A finger lever moves 9.2 mm sideways; this part, screwed under its foot, must push two upright acetal plates 6.4 mm down. z = 0 is the foot's underside, up positive. x = 0 is the first screw hole, and the lever travels toward −x.

- Lever: 2.2 mm tapping screws from below at x 0 and 14.5, on the centre plane. Its head, 85 mm up, slides in the shell on runners at x −24 to −19.
- Plates: one each side, 6.7 to 9.1 mm from centre. Their top edges slope 35°, from x −16.3, z −3.7 to x 6.2, z −19.4. They must not slip inward.
- Shell: a pin each side, 8.5 × 2.3 mm, x −5 to 3.5, centred at z −4.2, reaching in to 6.5 mm from centre. The pins guide and stop the lever. Side walls stand at 9.2 mm; a rib lies over z 0.1 from x 12 to 23.
- A circuit board between the plates reaches z −4.7, within 4.5 mm of centre down to z −14. On one side the board's screw post, 4.7 mm across, stands out from the shell at x 17.5, z −9.2, and a rib of the shell stands at x −22 to −20.7.

The hand gives 45 N, at worst 150 N. 1,500 a year.

The part straddles the circuit board, so it is an inverted channel: a 2 mm web under the lever's foot and two side walls about 2.3 mm thick, 18.2 mm over all. It is moulded in PA6, which slides well against acetal plates.

Each wall's lower edge is the ramp. It runs from x −11 down to x 8 at 35°, so 9.2 mm of travel gives 9.2 × tan 35° = 6.4 mm, with some 15 mm of ramp still bearing at the end.

A level slot in each wall, 2.5 mm high and 17.7 mm long, rides on the shell's pin with 0.2 mm of play; its ends are the lever's stops. At 150 N each side takes 75 N, about 75 / (2.3 × 2.2) = 15 MPa.

A tail runs on to x 22.5 under the shell's rib, which keeps the lever from tipping. Two tabs under the nose hang 0.15 mm inside the plates and hold them beneath the ramps.

The model, in build123d:

```python
"""Wedge, drawn where it sits in the tool: the brief's x = 0 is x = 38.5 here, and its z = 0 is z = 86.7."""

import math
from build123d import *

POST_Y = 9.2
LUG_R = 4.2
FRAME_Y = POST_Y + LUG_R
STROKE, RAMP = 9.2, 35
EXT_Y = 6.7
EXT_T = 2.4
WEDGE_X0, WEDGE_X1, WEDGE_TOP, WEDGE_T, WEDGE_HEEL_X, WEDGE_HEEL_Z = 27.5, 53, 86.7, 2, 46.5, 66  # the ramp rises from the heel
TAIL_X, TAIL_Z = 61, 80.4  # the wedge's tail runs under a rib, 47 from the lever's runners, and keeps the lever from cocking
PIN_X, PIN_Z, PIN_L, PIN_W = 33.5, 82.5, 8.5, 2.3
SLOT_PLAY = 0.2
WEDGE_SCREWS = (38.5, 53)
KEEPER_X0, KEEPER_X1, KEEPER_Y, KEEPER_Z = 28.2, 32.8, 4.9, 73.2  # tabs that keep the acetal plates under the ramps
DRAFT = 0.6


def tan(angle):
    return math.tan(math.radians(angle))


def rounded(corners):
    """A face with the corners (x, y) or (x, y, radius)."""
    face = Face(Wire.make_polygon([c[:2] for c in corners]))
    for x, y, radius in (c for c in corners if len(c) > 2):
        face = face.fillet_2d(radius, [face.vertices().sort_by_distance((x, y))[0]])
    return face if face.normal_at().Z > 0 else -face


def ramp_z(x):
    return WEDGE_HEEL_Z + (WEDGE_HEEL_X - x) * tan(RAMP)


def wedge_slot():
    """The level slot, whose ends are the lever's stops."""
    with BuildSketch() as slot:
        with Locations((PIN_X + (PIN_L + STROKE) / 2, PIN_Z)):
            SlotOverall(PIN_L + STROKE + 0.04, PIN_W + SLOT_PLAY)
    return slot.sketch


WEDGE_UNDERSIDE = [(WEDGE_X0, ramp_z(WEDGE_X0)), (WEDGE_HEEL_X, WEDGE_HEEL_Z), (WEDGE_X1 - 1, WEDGE_HEEL_Z), (WEDGE_X1, TAIL_Z), (TAIL_X, TAIL_Z)]
WEDGE_SIDE = WEDGE_UNDERSIDE + [(TAIL_X - (WEDGE_TOP - TAIL_Z) * tan(DRAFT), WEDGE_TOP), (WEDGE_X0 + (WEDGE_TOP - ramp_z(WEDGE_X0)) * tan(DRAFT), WEDGE_TOP)]


def keepers(out):
    """The two tabs under the wedge's nose, from KEEPER_Y to out."""
    with BuildPart() as tabs:
        with BuildSketch(Plane.XY.offset(WEDGE_TOP - WEDGE_T)):
            with Locations(*[((KEEPER_X0 + KEEPER_X1) / 2, s * (KEEPER_Y + out) / 2) for s in (-1, 1)]):
                Rectangle(KEEPER_X1 - KEEPER_X0, out - KEEPER_Y)
        extrude(amount=KEEPER_Z - WEDGE_TOP + WEDGE_T, taper=DRAFT)
    return tabs.part


lean = (WEDGE_TOP - WEDGE_HEEL_Z) * tan(DRAFT)
half = [(EXT_Y - 0.1, WEDGE_TOP - WEDGE_T), (EXT_Y - 0.1 + lean, WEDGE_HEEL_Z - 1), (EXT_Y + EXT_T, WEDGE_HEEL_Z - 1), (EXT_Y + EXT_T - lean, WEDGE_TOP)]
with BuildPart() as wedge:
    extrude(Plane.YZ * rounded(half + [(-y, z) for y, z in half[::-1]]), TAIL_X + 1)
    add(keepers(EXT_Y + EXT_T / 2))
    extrude(Plane.XZ * rounded(WEDGE_SIDE), FRAME_Y, both=True, mode=Mode.INTERSECT)
    add(keepers(EXT_Y - 0.15))
    extrude(Plane.XZ * wedge_slot(), FRAME_Y, both=True, mode=Mode.SUBTRACT)
    with Locations(*[(x, 0, WEDGE_TOP) for x in WEDGE_SCREWS]):
        Hole(2.4 / 2)

result = wedge.part
```
